Inside a robot's round base, two cable bundles roll to and fro over a cast iron floor as the robot turns. Each is wrapped in a greased steel spring 25 mm across. Design what lies between them and the iron.

Datum: the base's vertical axis, with angles from the rear. The bundles touch down at radius 128 and their bends travel between 48° and 218° from the rear, one from each side. The floor is flat from radius 95 to 141. A ledge above it covers 26° each side of the rear, and your part is dropped in from above past it. Keep clear three 9 mm drain holes at radius 115, at 60°, 180° and 300°.

Two cable clips stand on the part at radius 128, ±38°. Each has two M5 screws, 7 mm either side of its middle along the tangent. Height available: 3 mm. Old grease and dust collect here. Yearly need: 400.

Steel rolling on rough iron would wear both, so the floor gets a smooth plastic track. Polypropylene stands grease and is cheap as sheet. A flat part of 2 mm sheet can be die-cut complete with its holes.

The ring runs from radius 97 to 138. That stays 2 to 3 mm inside the flat floor, so it does not ride up on the casting's corners, and it leaves 10 mm outside the line where the bundles touch.

It is open for 28° each side of the rear, 2° more than the ledge, so it drops straight past. The bends never come nearer than 48°, so they always have liner under them.

Three 9 mm holes match the drains. Four 5.5 mm holes take the clips' screws, which also hold the liner down, so it needs no fixings of its own.

The model, in FreeCAD:

```python
"""Loop liner. The cable bundles roll on it, not on the casting; it is open at the rear, to pass the ledge.
The origin is on the base's axis, +x points to the rear, and z = 0 is the liner's underside, on the floor."""

import math
import FreeCAD as App
import Part
from FreeCAD import Vector

CLEARANCE = {3: 3.4, 4: 4.5, 5: 5.5, 6: 6.6, 8: 9, 10: 11, 14: 16}


def polar(radius, angle):
    return Vector(radius * math.cos(math.radians(angle)), radius * math.sin(math.radians(angle)), 0)


def ring(diameter, count, first=None):
    """Spots on a bolt circle; unless told otherwise they straddle the x axis."""
    first = 180 / count if first is None else first
    return [polar(diameter / 2, first + k * 360 / count) for k in range(count)]


def sector(inside, outside, half):
    inner, outer = [[polar(r, angle) for angle in (-half, 0, half)] for r in (inside, outside)]
    return Part.Face(Part.Wire([
        Part.Arc(*outer).toShape(),
        Part.LineSegment(outer[2], inner[2]).toShape(),
        Part.Arc(*inner).toShape(),
        Part.LineSegment(inner[0], outer[0]).toShape(),
    ]))


CLIP_PITCH = 14
LOOP_R = 128
LOOP_CLIP_AT = 38
TRAY_HALF = 26
LINER = (276, 194, 2)


def clip_screws(places):
    """Two for each clip; places are the clips' middles and headings on the face."""
    return [middle + polar(side * CLIP_PITCH / 2, heading) for middle, heading in places for side in (-1, 1)]


LOOP_CLIPS = [(polar(LOOP_R, side * LOOP_CLIP_AT), side * (LOOP_CLIP_AT + 90)) for side in (-1, 1)]
BASE_DRAINS = ring(230, 3, 60)
BASE_DRAIN_D = 9
BASE_CLIP_SCREWS = clip_screws(LOOP_CLIPS)

outside, inside, thick = LINER
face = sector(inside / 2, outside / 2, 180 - TRAY_HALF - 2).rotated(Vector(0, 0, 0), Vector(0, 0, 1), 180)
liner = face.extrude(Vector(0, 0, thick))
holes = [Part.makeCylinder(BASE_DRAIN_D / 2, thick, spot) for spot in BASE_DRAINS]
holes += [Part.makeCylinder(CLEARANCE[5] / 2, thick, spot) for spot in BASE_CLIP_SCREWS]

result = liner.cut(holes)
Part.show(result)
```
